Rear body of a servo motor, at about 103 °C; IP54; 5,000 a year. Sizes in mm: z rearward from the motor's flange face, x and y from the shaft axis, y up.

- Stator, 67 square, ends at z = 49.7. Its sleeve, 56.98 x 15.2, must centre on the bearing; potting reaches z = 68.3, round a hollow 39.2 across. O-ring 57 x 1.2.
- M5 tie screws at (±29.2, ±16.6), entering 10.7; 5 mm pins at (±16.6, 29.2), entering 4.75.
- Sliding bearing 28 x 8 from z = 60, 67 N radial; 1.5 behind it for a 45 N spring.
- Resolver flange 38 x 2 from z = 78; three M3 clamps at radius 22.2, at 15, 135 and 270°.
- Stator socket, 15.9 x 4.6, passes rearward at 60°, radius 22.3.
- Cover at z = 105.5: M3 at (±28.3, ±16.1).
- Terminal box at y = 32.8: M3 at x ±25.4, z 81.6 and x ±26.2, z 102.1, set with a thread lock that also seals their through holes; earth screw M3 at x 0, z 97.5. Two lead plugs, up to 15.9 x 5.7, drop through.

Two hollows back to back, with many bosses between them, suit a die casting. A380 also conducts heat and earths the motor. Fits, faces and threads are machined.

A 3.5 mm wall from z = 69.5 to 73 parts the stator from the resolver. The bearing seat is 28.01, so the outer ring can slide, and the spring rests on the wall. The 57 mm bore for the sleeve is turned with this seat.

A ring on the wall's rear side carries the resolver in a 38.01 seat. The land outside it is relieved by 0.4, so each clamp bridges from its heel to the resolver's flange. A 17.5 mm wide window lets the stator's socket through.

The top is milled flat for the box, with a gasket groove 3 wide and 1.55 deep. Two oval holes of 12 x 20.5 take grommets and still pass the plugs. The upper corners are full, which gives the box its width, and are cored by pockets to keep the walls even.

The model, in build123d:

```python
"""Rear housing."""

from functools import cache
from math import cos, radians, sin, sqrt, tan
from build123d import *

FRAME = 67
HALF = FRAME / 2
SCALLOP, SCALLOP_R = 21.3, 5  # the corner reliefs that let a key reach the mounting bolts
EDGE_R = 1
SKIN_DRAFT, CORE_DRAFT, ROOM_DRAFT = 0.6, 1.5, 1.2
STOCK = 0.5  # on the machined faces of the die castings
THREADS = {2.5: (0.45, 2.05), 3: (0.5, 2.5), 4: (0.7, 3.3), 5: (0.8, 4.2)}
DRILL_POINT = 140
LEAD_IN = 0.5
TIE_X = 29.2
TIE_Y = 16.6
TIE_HOLE_D = 5.3
TIE_TAP = 12
TIES = [(sx * TIE_X, sy * TIE_Y) for sx, sy in ((1, 1), (-1, 1), (-1, -1), (1, -1))]
PIN_DEPTH = 6.5
COLUMNS = [(y, x) for x, y in TIES]  # the thick places above and below, which are cored out
PINS = [(x, y) for x, y in COLUMNS if y > 0]  # both above, so that neither housing goes on upside down
CORED_D, CORED_TAP_D, CORED_L, PIN_DRAFT = 4.6, 3.9, 18, 1
SHEET_T, SHEETS, END_SHEET_T = 0.5, 48, 0.75
STACK_L = SHEET_T * SHEETS + 2 * END_SHEET_T
STACK_Z = 24.2
REAR_Z = STACK_Z + STACK_L
POT_REAR_H = 18.6
REGISTER_D = 57
REAR_REGISTER_L = POT_REAR_H + 0.7
GLAND_W = 1.5
GLAND_H = 0.95
BODY_RING_D = REGISTER_D
GASKET_GROOVE_W, GASKET_GROOVE_H = 3, 1.55
GASKET_LINE = GASKET_GROOVE_W / 2  # its middle runs that far outside the hollow of the box, so that the foot covers all of the groove
REAR_BEARING, REAR_BEARING_Z = (12, 28, 8), 60
WAVE_H = 1.5
REAR_SEAT_Z = REAR_BEARING_Z + REAR_BEARING[2] + WAVE_H
REAR_SEAT_D = REAR_BEARING[1] + 0.01  # H7: the outer ring slides
CAVITY_D = 56.5
PARTING_Z, PARTING_STEP, COVER_Z, REAR_CLIP = 73.2, 0.1, 105.5, 4.5
WALL_Z, WALL_T, WALL_HOLE_D = 69.5, 3.5, 22  # the bearing wall
FLOOR_Z = WALL_Z + WALL_T
REAR_BOSS_D, REAR_BOSS_Z = 33.4, 59
ROOM_SIDE, ROOM_TOP, ROOM_SCALLOP, SCREW_BOSS_R = 30.3, 28, 18.3, 3  # the resolver's room
POCKET, POCKET_Z = [(29, 20.6), (29, 26.7), (18.6, 26.7), (23.4, 20.6)], 53  # cores out the upper corners
WINDOW_W, WINDOW_RS = 17.5, (19.2, 26)  # in the bearing wall, for the stator's socket
PAD_Y, PAD_Z = 32.8, PARTING_Z - 0.4  # the milled top, under the terminal box
LEAD_HOLES = [(side * 11.8, 89.2) for side in (1, -1)]  # (x, z) in the top, for the motor's and the resolver's leads
LEAD_HOLE_W = 12
LEAD_HOLE_L = 20.5
EARTH_AT = (0, 97.5)
RESOLVER_Z = 78
RESOLVER_FLANGE_D = 38
RESOLVER_FLANGE_T = 2
RESOLVER_PLAY = 0.01  # the least in its seat: the resolver's stator slides in, and is centred
RESOLVER_SEAT_D, RESOLVER_RING = RESOLVER_FLANGE_D + RESOLVER_PLAY, (34, 42)
CLAMP_Z = RESOLVER_Z + RESOLVER_FLANGE_T
LAND_Z, HEEL_R = CLAMP_Z - 0.4, 24.4  # each clamp bridges a relieved land, from its heel to the resolver's flange
CLAMP_R = 22.2
CLAMP_D = 8.5
CLAMP_TAP = 6.5
CLAMP_ANGLES = (15, 135, 270)
CLAMPS = [(CLAMP_R * cos(radians(a)), CLAMP_R * sin(radians(a))) for a in CLAMP_ANGLES]
SOCKET_ANGLE = 60
COVER_SCREWS = [(sx * 28.3, sy * 16.1) for sx, sy in ((1, 1), (-1, 1), (-1, -1), (1, -1))]
COVER_TAP = 7.5
BOX_Z = 70.5
BOX_W = 58
BOX_L = 34.2
BOX_SCREW_X, BOX_SCREW_YS, GROOVE_W = 25.4, (11.1, 31.6), 6.4
BOX_REAR_SCREW_X = 26.2  # the rear screws stand wider, so that the box can't be screwed on the wrong way round
BOX_SCREWS = [(sx * x, y) for sx in (1, -1) for x, y in zip((BOX_SCREW_X, BOX_REAR_SCREW_X), BOX_SCREW_YS)]
BOX_WALL = 2.6
BOX_FRONT_T = 6
BOX_REAR_T = 3
BOX_SIDE_T = 3.5
ON_FACE = (Align.CENTER, Align.CENTER, Align.MIN)


def figure(corners, plane=Plane.XY):
    """A closed outline through corners (x, y) or (x, y, radius)."""
    with BuildSketch(plane) as sketch:
        Polygon(*[corner[:2] for corner in corners], align=None)
        for corner in corners:
            if len(corner) > 2:
                fillet(sketch.vertices().sort_by_distance((*corner[:2], 0))[0], corner[2])
    return sketch.sketch


def section(corners):
    """The half section (r, z) of a round piece."""
    return figure(corners, Plane.XZ)


def disc(d, at=(0, 0)):
    with BuildSketch() as sketch:
        with Locations(at):
            Circle(d / 2)
    return sketch.sketch


def both_sides(right):
    """A whole outline from its right half, which runs from the bottom to the top."""
    return right + [(-x, *rest) for x, *rest in reversed(right) if x]


def drafted(sketch, wide, narrow, angle):
    """A prism that has the sketch's size at z = wide, and tapers from there to z = narrow."""
    way = 1 if narrow > wide else -1
    with BuildPart() as prism:
        extrude(Pos(0, 0, wide) * sketch, abs(narrow - wide), dir=(0, 0, way))
        walls = prism.faces().sort_by(Axis.Z)[1:-1]
        draft(walls, Plane((0, 0, wide), z_dir=(0, 0, way)), angle)
    return prism.part


def drilled_depth(d, depth):
    """How deep the tap drill's full diameter goes for a thread of that depth."""
    return round(depth + 2 * THREADS[d][0], 1)


def point_length(d):
    return d / 2 / tan(radians(DRILL_POINT / 2))


def blind_hole(d, depth):
    """A drilled hole along +Z."""
    with BuildPart() as hole:
        revolve(section([(0, 0), (d / 2, 0), (d / 2, depth), (0, depth + point_length(d))]), Axis.Z)
    return hole.part


def tapped_hole(d, depth, drilled=None):
    """A blind thread along +Z, with its tap drill beyond it."""
    with BuildPart() as hole:
        Cylinder(d / 2, depth, align=ON_FACE)
        add(blind_hole(THREADS[d][1], drilled or drilled_depth(d, depth)))
    return hole.part


def scalloped_corner(inset=0, edge=EDGE_R):
    """The lower right corner of the body."""
    side, wall = HALF - inset, SCALLOP - inset
    return [(wall, -side, edge), (wall, -wall, SCALLOP_R + inset), (side, -wall, edge)]


def rear_corners(inset=0, edge=EDGE_R):
    """Rear housing and cover: scalloped below, full and clipped above."""
    side = HALF - inset
    clip = side - REAR_CLIP + inset * (2 - sqrt(2))
    return both_sides(scalloped_corner(inset, edge) + [(side, clip, edge), (clip, side, edge)])


def cored_holes(places, d, mouth, bottom):
    with BuildPart() as holes:
        for place in places:
            add(drafted(disc(d, place), mouth, bottom, PIN_DRAFT))
    return holes.part


def mouth_corners(z, way, length):
    """Where a housing meets the stack: its face, the O-ring's recess and the bore for the register sleeve."""
    gland, bore = BODY_RING_D / 2 + GLAND_W, REGISTER_D / 2
    steps = [(0, -2), (FRAME, -2), (FRAME, 0), (gland, 0), (gland, GLAND_H), (bore + 0.3, GLAND_H), (bore, GLAND_H + 0.3),
             (bore, length), (bore - 2, length), (bore - 2, 1), (0, 1)]
    return [(r, z + way * depth) for r, depth in steps]


def lean(length, angle=CORE_DRAFT):
    return length * tan(radians(angle))


def room_corners():
    """The resolver's room at the rear face, round the bosses of the cover's screws."""
    x, y = COVER_SCREWS[0]
    r, nose = SCREW_BOSS_R, x - SCREW_BOSS_R
    return both_sides([
        (ROOM_SCALLOP, -ROOM_SIDE, 1.5), (ROOM_SCALLOP, -ROOM_SCALLOP, 5), (nose, -ROOM_SCALLOP, 1.5), (nose, r - y, 2.8), (ROOM_SIDE, r - y, 1.5),
        (ROOM_SIDE, y - r, 1.5), (nose, y - r, 2.8), (nose, y + r, 2.8), (ROOM_SIDE, y + r, 1.5), (ROOM_SIDE, ROOM_TOP, 1.5)])


@cache
def rear_skin():
    """The outside of the rear housing as cast; the die's parting line shows on its sides."""
    with BuildPart() as skin:
        add(drafted(figure(rear_corners(PARTING_STEP)), PARTING_Z, REAR_Z - STOCK, SKIN_DRAFT))
        add(drafted(figure(rear_corners()), PARTING_Z, COVER_Z + STOCK, SKIN_DRAFT))
    return skin.part


@cache
def turns_room():
    """The front hollow of the rear housing as cast: room for the end turns round the bearing boss"""
    mouth, step = REAR_Z - STOCK, REAR_SEAT_Z - STOCK
    wall, boss, seat, hole = CAVITY_D / 2, REAR_BOSS_D / 2, REAR_BEARING[1] / 2 - 0.3, WALL_HOLE_D / 2
    with BuildPart() as room:
        revolve(section([
            (0, mouth), (wall, mouth), (wall - lean(WALL_Z - mouth), WALL_Z, 0.5), (boss + lean(WALL_Z - REAR_BOSS_Z, 3), WALL_Z, 1.5),
            (boss, REAR_BOSS_Z, 0.8), (seat, REAR_BOSS_Z), (seat - lean(step - REAR_BOSS_Z), step, 0.5), (hole + lean(WALL_T, 3), step),
            (hole, FLOOR_Z), (0, FLOOR_Z)]), Axis.Z)
        add(cored_holes(TIES, CORED_TAP_D, mouth, REAR_Z + CORED_L))
        add(cored_holes(COLUMNS, CORED_D, mouth, REAR_Z + CORED_L))
    return room.part


@cache
def resolver_room():
    """The rear hollow as cast"""
    land, half = CLAMP_Z + STOCK, WINDOW_W / 2
    inner, outer = RESOLVER_RING[0] / 2, RESOLVER_RING[1] / 2
    with BuildPart() as room:
        add(drafted(figure(room_corners()), COVER_Z + STOCK, FLOOR_Z, ROOM_DRAFT))
        fillet(room.faces().sort_by(Axis.Z)[0].edges(), 0.5)
        # The ring that carries the resolver, with a lug for each clamp
        flank = lean(land - FLOOR_Z, 3)
        revolve(section([(inner - 1, FLOOR_Z), (inner, FLOOR_Z, 0.8), (inner + flank, land), (outer, land), (outer + flank, FLOOR_Z, 0.8),
                         (outer + 2, FLOOR_Z), (outer + 2, WALL_Z), (inner - 1, WALL_Z)]), Axis.Z, mode=Mode.SUBTRACT)
        for lug in CLAMPS:
            add(drafted(disc(CLAMP_D, lug), FLOOR_Z - 1, land, 3), mode=Mode.SUBTRACT)
        # Pockets core out the upper corners
        for side in (1, -1):
            add(drafted(figure([(side * x, y, 1.2) for x, y in POCKET]), FLOOR_Z, POCKET_Z, CORE_DRAFT))
        # A gap in the ring and a window in the bearing wall take the stator's socket
        gap = figure([(inner - 5, -half - 1), (outer + 2, -half - 1), (outer + 2, half + 1), (inner - 5, half + 1)])
        window = figure([(WINDOW_RS[0], -half, 1.2), (WINDOW_RS[1], -half, 1.2), (WINDOW_RS[1], half, 1.2), (WINDOW_RS[0], half, 1.2)])
        with Locations(Rot(0, 0, SOCKET_ANGLE)):
            add(drafted(gap, land + 1, FLOOR_Z, 3))
            add(drafted(window, FLOOR_Z, WALL_Z, 2))
    return room.part


def lead_hole(grow=0):
    """The outline of a way for the leads in the housing's top, or a line that far outside it."""
    with BuildSketch() as hole:
        SlotOverall(LEAD_HOLE_L + 2 * grow, LEAD_HOLE_W + 2 * grow, rotation=90)
    return hole.sketch


def on_pad(x, z):
    """A place on the milled top of the rear housing, with Z pointing into the housing."""
    return Location((x, PAD_Y, z), (90, 0, 0))


def box_room_corners(grow=0):
    """The hollow of the terminal box at its foot, or a line that far outside it: it reaches out between the screws."""
    clear = GROOVE_W / 2 + BOX_WALL - grow
    narrow, wide = BOX_SCREW_X - clear, BOX_W / 2 - BOX_SIDE_T + grow
    front, back = BOX_SCREW_YS[0] + clear, BOX_SCREW_YS[1] - clear
    bulge, waist = 2 + grow, 3.2 - grow
    return both_sides([(narrow, BOX_FRONT_T - grow, bulge), (narrow, front, waist), (wide, front, bulge), (wide, back, bulge),
                       (narrow, back, waist), (narrow, BOX_L - BOX_REAR_T + grow, bulge)])


def gasket_band(width):
    """A band round the hollow of the box: the gasket, or its groove in the housing."""
    with BuildSketch() as band:
        add(figure(box_room_corners(GASKET_LINE + width / 2)))
        add(figure(box_room_corners(GASKET_LINE - width / 2)), mode=Mode.SUBTRACT)
    return band.sketch


seat, register = REAR_SEAT_D / 2, RESOLVER_SEAT_D / 2
top_wall = PAD_Y - ROOM_TOP + 1
with BuildPart() as housing:
    add(rear_skin())
    add(turns_room(), mode=Mode.SUBTRACT)
    add(resolver_room(), mode=Mode.SUBTRACT)
    revolve(section(mouth_corners(REAR_Z, 1, REAR_REGISTER_L)), Axis.Z, mode=Mode.SUBTRACT)
    # Bearing seat, resolver seat and the land for the clamps
    revolve(section([(0, REAR_BOSS_Z), (seat + LEAD_IN, REAR_BOSS_Z), (seat, REAR_BOSS_Z + LEAD_IN), (seat, REAR_SEAT_Z),
                     (0, REAR_SEAT_Z)]), Axis.Z, mode=Mode.SUBTRACT)
    reach = CLAMP_R + CLAMP_D / 2
    revolve(section([(0, RESOLVER_Z), (register, RESOLVER_Z), (register, LAND_Z - 0.3), (register + 0.3, LAND_Z), (HEEL_R, LAND_Z),
                     (HEEL_R, CLAMP_Z), (reach, CLAMP_Z), (reach, CLAMP_Z + 1), (0, CLAMP_Z + 1)]), Axis.Z, mode=Mode.SUBTRACT)
    # Rear face, and top with the gasket's groove
    with Locations((0, 0, COVER_Z)):
        Box(2 * FRAME, 2 * FRAME, 2, align=ON_FACE, mode=Mode.SUBTRACT)
    with Locations((0, PAD_Y, PAD_Z)):
        Box(2 * FRAME, 2, FRAME, align=(Align.CENTER, Align.MIN, Align.MIN), mode=Mode.SUBTRACT)
    extrude(gasket_band(GASKET_GROOVE_W).moved(on_pad(0, BOX_Z)), GASKET_GROOVE_H, dir=(0, -1, 0), mode=Mode.SUBTRACT)
    # Holes along the axis
    with Locations(*[(x, y, REAR_Z) for x, y in TIES]):
        add(tapped_hole(5, TIE_TAP), mode=Mode.SUBTRACT)
    with Locations(*[(x, y, REAR_Z) for x, y in PINS]):
        add(blind_hole(TIE_HOLE_D, PIN_DEPTH), mode=Mode.SUBTRACT)
    with Locations(*[Location((x, y, LAND_Z), (180, 0, 0)) for x, y in CLAMPS]):
        add(tapped_hole(3, CLAMP_TAP), mode=Mode.SUBTRACT)
    with Locations(*[Location((x, y, COVER_Z), (180, 0, 0)) for x, y in COVER_SCREWS]):
        add(tapped_hole(3, COVER_TAP), mode=Mode.SUBTRACT)
    # Holes through the top: the box's screws, the earth screw and the ways for the leads
    with Locations(on_pad(*EARTH_AT), *[on_pad(x, BOX_Z + y) for x, y in BOX_SCREWS]):
        Cylinder(3 / 2, top_wall, align=ON_FACE, mode=Mode.SUBTRACT)
    for hole in LEAD_HOLES:
        extrude(lead_hole().moved(on_pad(*hole)), top_wall, dir=(0, -1, 0), mode=Mode.SUBTRACT)

result = housing.part
```
